Between a welding robot's tool flange and its torch mount a spacer must block the welding current, 39 V at up to 500 A, should the torch's own insulation fail; 400 are needed a year. The flange is 85 mm across and the mount 75 mm, and a 24 mm wide set of cables passes through the middle; on a common 47 mm circle the flange has 4 mm dowels at 90° and 270° and the mount has them at 0° and 180°, each standing out 4 mm, and four M4 screws at the 45° points run in 8 mm insulating bushes that stand 3.5 mm out of the mount. The drive twists the joint with up to 30 N m.

The joint needs a stiff insulator that keeps its thickness under screws. I turn it from phenolic laminate sheet, which is harder and creeps less than common plastics. The sheet's layers lie flat in the disc; in a slice of rod they would stand on edge, and the drill or the pins could split them.

The disc is 8 mm thick. Each pair of dowels enters from its own side and stops halfway, at its own angles, so 4 mm always remains between a pin and the metal opposite. The four holes are reamed right through, 4.02 mm wide. Twisting loads a pair with 30 / 0.047 = 640 N a pin, or 640 / (4 × 4) = 40 MPa, without counting the screws' grip.

On the mount's side the screw holes open to 8.2 mm for 4 mm, so the bushes overlap the disc and no straight gap is left. At 80 mm across, the disc stands 2.5 mm beyond the mount. The 28 mm bore passes the cables.

The part in build123d (millimetres):

```python
"""Insulator. Its face on the flange is at z = -124 and its face on the torch mount at z = -132; the origin lies on the disc's axis, 124 mm beyond the flange's face."""

import math
from collections import namedtuple
from build123d import *

LEAD = 0.5  # lead-in chamfer
SLIP = 0.02  # the hole that slides over a dowel is this much over it
ROUGH_EDGE = 1
CLEAR = {3: 3.4, 4: 4.5, 5: 5.5, 6: 6.6, 8: 9, 10: 11, 12: 13.5}
X, Y, Z = Vector(1, 0, 0), Vector(0, 1, 0), Vector(0, 0, 1)
CUT = Mode.SUBTRACT


def facing(at, out):
    """The plane through a point that looks along out."""
    return Plane(at, x_dir=Y if abs(out.X) > 0.9 else X, z_dir=out)


def level(z):
    return Plane.XY.offset(z)


def evenly(count, first=0):
    return tuple(first + k * 360 / count for k in range(count))


def circle_on(plane, pcd, angles, centre=(0, 0)):
    """Points of a bolt circle."""
    return [plane.from_local_coords(Vector(*polar(pcd / 2, a)) + Vector(*centre)) for a in angles]


def corners(points):
    """The corner circles (u, v, r) of an anticlockwise polygon of (u, v, radius); r is negative in a hollow corner."""
    circles = []
    for before, here, after in zip(points[-1:] + points[:-1], points, points[1:] + points[:1]):
        a, b, c = (Vector(*p[:2]) for p in (before, here, after))
        one, two = (b - a).normalized(), (c - b).normalized()
        r = math.copysign(here[2], one.cross(two).Z)
        centre = b + Z.cross(one + two) * (r / (1 + one.dot(two)))
        circles.append((centre.X, centre.Y, r))
    return circles


def oblong(u0, u1, v0, v1, r):
    return corners([(u0, v0, r), (u1, v0, r), (u1, v1, r), (u0, v1, r)])


def band(circles, grow=0.0):
    """The outline that runs anticlockwise round the circles, moved outward by grow."""
    rims = [(Vector(u, v), r + grow) for u, v, r in circles]
    if len(rims) == 1:
        return Wire.make_circle(rims[0][1], Plane(rims[0][0]))
    normals = []
    for (a, ra), (b, rb) in zip(rims, rims[1:] + rims[:1]):
        way, s = (b - a).normalized(), (ra - rb) / (b - a).length
        normals.append(way * s + way.cross(Z) * math.sqrt(1 - s * s))
    edges = []
    for k, (centre, r) in enumerate(rims):
        come, go, (ahead, r_ahead) = normals[k - 1], normals[k], rims[(k + 1) % len(rims)]
        edges.append(Edge.make_tangent_arc(centre + come * r, Z.cross(come), centre + go * r))
        edges.append(Edge.make_line(centre + go * r, ahead + go * r_ahead))
    return Wire(edges)


def slab(planes, circles, levels, first=0, last=0):
    """An outline carried through levels (place, grow), with its first and last edge rounded."""
    levels = [v if isinstance(v, tuple) else (v, 0) for v in levels]
    solid = Solid.make_loft([planes(w) * band(circles, grow) for w, grow in levels], ruled=True)
    for r, (w, _) in ((first, levels[0]), (last, levels[-1])):
        if r:
            solid = solid.fillet(r, edges_on(solid, planes(w)))
    return solid


def edges_on(shape, plane):
    return [e for e in shape.edges() if all(abs(plane.to_local_coords(e @ t).Z) < 1e-3 for t in (0, 0.4, 1))]


def turned(profile, plane=Plane.XY):
    """A closed profile of (radius, height) or (radius, height, corner radius), revolved about the plane's axis."""
    face = Face(Wire.make_polygon([(p[0], 0, p[1]) for p in profile]))
    for r, h, corner in (p for p in profile if len(p) == 3):
        face = face.fillet_2d(corner, [face.vertices().sort_by_distance((r, 0, h))[0]])
    return Solid.revolve(face, 360, Axis.Z).transform_shape(plane.reverse_transform)


def stepped(steps, z):
    """The (radius, height) line of steps (diameter, up to height) that starts at z."""
    line = []
    for d, top in steps:
        line += [(d / 2, z), (d / 2, top)]
        z = top
    return line


def lathe_profile(z0, outside, inside=(), lead=LEAD):
    """Stepped outside and bore from z0 upward, every outer corner with its lead-in chamfer."""
    loop = stepped(outside, z0) + stepped(inside or [(0, outside[-1][1])], z0)[::-1]
    profile = []
    for a, b, c in zip(loop[-1:] + loop[:-1], loop, loop[1:] + loop[:1]):
        one, two = Vector(*b) - Vector(*a), Vector(*c) - Vector(*b)
        if b[0] and one.cross(two).Z > 0 and min(one.length, two.length) > 2.2 * lead > 0:
            profile += [tuple(Vector(*b) - one.normalized() * lead)[:2], tuple(Vector(*b) + two.normalized() * lead)[:2]]
        else:
            profile.append(b)
    return profile


Flat = namedtuple("Flat", "name at out size corner above", defaults=(25, 8))
Seat = namedtuple("Seat", "name at out d depth rough above lead", defaults=(0, 0, 0, 0))
Holes = namedtuple("Holes", "name spots out d depth thread tap pitch sink above ream flat", defaults=(0, 0, 0, None, 0, False, False))
Bevel = namedtuple("Bevel", "name at out side size length")  # at is the middle of the edge between the faces that look along out and side
Rim = namedtuple("Rim", "name at out outline size mouth", defaults=(ROUGH_EDGE, False))  # the chamfer round the outline of a face, or round the mouth of a hole in it


def reamed(name, spots, out, d, depth):
    return Holes(name, spots, out, d, depth, ream=True)


def hole_profile(h):
    drill = round(h.d - 0.2 * h.ream, 1)
    bottom = h.depth + 1.5 * h.ream
    steps = [h.sink] * bool(h.sink) + [(h.tap, h.thread)] * bool(h.tap) + [(h.d, h.depth)] * h.ream + [(drill, bottom)]
    return [(0, h.above), *stepped([(d, -deep) for d, deep in steps], h.above), (0, -bottom - 0.3 * drill * (not h.flat))]


def machine(cuts):
    """Takes the machined features out of the part that is being built."""
    for c in cuts:
        if isinstance(c, Flat):
            u, v = c.size[0] / 2, c.size[1] / 2
            add(slab(facing(c.at, c.out).offset, oblong(-u, u, -v, v, c.corner), (0, c.above)), mode=CUT)
        elif isinstance(c, Seat):
            r = c.d / 2
            mouth = [(r + c.lead, 0), (r, -c.lead)] if c.lead else [(r, c.above)]
            add(turned([(0, c.above), *mouth, (r, -c.depth), (0, -c.depth)], facing(c.at, c.out)), mode=CUT)
        elif isinstance(c, Bevel):
            along = c.out.cross(c.side) * c.length
            corner = Vector(c.at) - along / 2
            add(Solid.extrude(Face(Wire.make_polygon([corner, corner - c.out * c.size, corner - c.side * c.size])), along), mode=CUT)
        elif isinstance(c, Rim):
            planes, s = facing(c.at, c.out).offset, c.size
            if c.mouth:
                add(slab(planes, c.outline, [(-2 * s, -s), (s, 2 * s)]), mode=CUT)
            else:
                add(slab(planes, c.outline, [(-2 * s, 2 * s), (0, 2 * s)]) - slab(planes, c.outline, [(-2 * s, s), (0, -s)]), mode=CUT)
        else:
            add([turned(hole_profile(c), facing(p, c.out)) for p in c.spots], mode=CUT)


FLANGE_Z, HOLLOW = -124, 28
TOOL_PCD, FLANGE_DOWELS, HOLDER_DOWELS = 47, (90, 270), (0, 180)
DISC_Z = (-132, -148, -165)
BELT_PITCH = 5
GROOVE = (3.175, 2.1)
GROOVE_MOUTH = 0.5  # ISO 13050 H5M: this radius takes the root of the belt's tooth
Round = namedtuple("Round", "profile cuts teeth", defaults=((), None))
Gear = namedtuple("Gear", "module count z0 z1")
BACKLASH = 0.08


def gear_face(module, count):
    """Involute teeth, 20 degrees, one of them on +x."""
    pitch, tip, root = module * count / 2, module * (count / 2 + 1) + 0.02, module * (count / 2 - 1.25)
    base = pitch * math.cos(math.radians(20))

    def half_angle(r):
        involute = [math.tan(a) - a for a in (math.radians(20), math.acos(min(base / r, 1)))]
        return math.degrees((math.pi * module / 2 - BACKLASH) / (2 * pitch) + involute[0] - involute[1])

    low = root + 0.35 * module
    flank = [(root, half_angle(low) + math.degrees(0.3 * module / root))] + [(r, half_angle(r)) for r in (low + (tip - low) * k / 4 for k in range(5))]
    edges, step = [], 360 / count
    for middle in evenly(count):
        rise, fall = [polar(r, middle - a) for r, a in flank], [polar(r, middle + a) for r, a in flank[::-1]]
        edges += [Edge.make_spline([Vector(*p) for p in rise]), Edge.make_three_point_arc(rise[-1], polar(tip, middle), fall[0]),
                  Edge.make_spline([Vector(*p) for p in fall]), Edge.make_line(fall[-1], polar(root, middle + step - flank[0][1]))]
    return Face(Wire(edges))


def pulley_d(count):
    return round(count * BELT_PITCH / math.pi - 1.14, 1)


def groove_foot(count):
    return pulley_d(count) / 2 - GROOVE[1] + GROOVE[0] / 2


def pulley_face(count):
    """Round grooves with rounded mouths, one of them on +x."""
    with BuildSketch() as section:
        Circle(pulley_d(count) / 2)
        with PolarLocations(groove_foot(count), count):
            Circle(GROOVE[0] / 2, mode=CUT)
        fillet(section.vertices(), GROOVE_MOUTH)
    return section.face()


def tool_screws(z):
    return circle_on(level(z), TOOL_PCD, evenly(4, 45))


def tool_dowels(z, angles):
    return circle_on(level(z), TOOL_PCD, angles)


BUSH_D = 8
BUSH_REACH = 4


def tool_disc(d, z0, z1, screw_hole, dowel_hole, dowel_angles, sink=None, more=()):
    return Round(lathe_profile(z0, [(d, z1)], [(HOLLOW, z1)]),
                 [Holes("screws", tool_screws(z0), -Z, screw_hole, z1 - z0 + 1, sink=sink), reamed("dowels", tool_dowels(z0, dowel_angles), -Z, dowel_hole, z1 - z0 + 1), *more])


INSULATOR = tool_disc(80, DISC_Z[0], FLANGE_Z, CLEAR[4], 4 + SLIP, FLANGE_DOWELS + HOLDER_DOWELS, (BUSH_D + 0.2, BUSH_REACH))
piece = INSULATOR

with BuildPart() as part:
    add(turned(piece.profile))
    teeth = piece.teeth
    if isinstance(teeth, Gear):
        gaps = Face(Wire.make_circle(teeth.module * (teeth.count / 2 + 3)), [gear_face(teeth.module, teeth.count).outer_wire()])
        extrude(gaps.translate(Z * teeth.z0), teeth.z1 - teeth.z0, dir=Z, mode=CUT)
    elif teeth:
        gaps = Face(Wire.make_circle(pulley_d(teeth.count) / 2 + 1), [pulley_face(teeth.count).outer_wire()])
        extrude(gaps.translate(Z * teeth.z0), teeth.z1 - teeth.z0, dir=Z, mode=CUT)
    machine(piece.cuts)

result = part.part
```
